Each corner post of a 1300 kg outdoor machine has to be closed against rain at its top, and has to pass the pull of a crane from a lifting socket into the post. The post is a tube 63.5 mm square with 3 mm walls and outside corners of 6 mm radius, and frame members butt against two of its sides up to the very top; the socket sits on the post's axis, with a 31.8 mm spigot that points up and a 38.1 mm shoulder below it. If only two of the four slings pull, each socket lifts with 6.4 kN (1300 × 9.81 / 2), and 400 caps are needed a year.

The crane pulls upward, so the socket is put in from below and its shoulder bears against the underside of the cap. The pull then presses steel on steel, and doesn't hang on the socket's weld alone. The hole is 32.2 mm, which gives the spigot 0.4 mm of play and leaves the shoulder a ring about 3 mm wide. That ring has 326 mm², so 6.4 kN presses on it with 20 MPa.

The outline repeats the post's, 63.5 mm square with 6 mm corners. The cap therefore ends flush with the tube and doesn't get in the way of the members beside it.

It is cut from 6.35 mm S235 plate by laser, which makes outline and hole in one go, then tumbled. Once welded on, it is powder coated with the frame.

CAD program (CadQuery, mm):

```python
"""Post cap."""

import cadquery as cq

POST = 63.5
TUBE_R = 6
CAP_T = 6.35
SOCKET_SPIGOT = 31.8

result = (
    cq.Workplane("XY")
    .workplane(offset=-CAP_T)
    .rect(POST, POST)
    .extrude(CAP_T)
    .edges("|Z")
    .fillet(TUBE_R)
    .faces(">Z")
    .workplane(origin=(0, 0, 0))
    .hole(SOCKET_SPIGOT + 0.4)
)
```
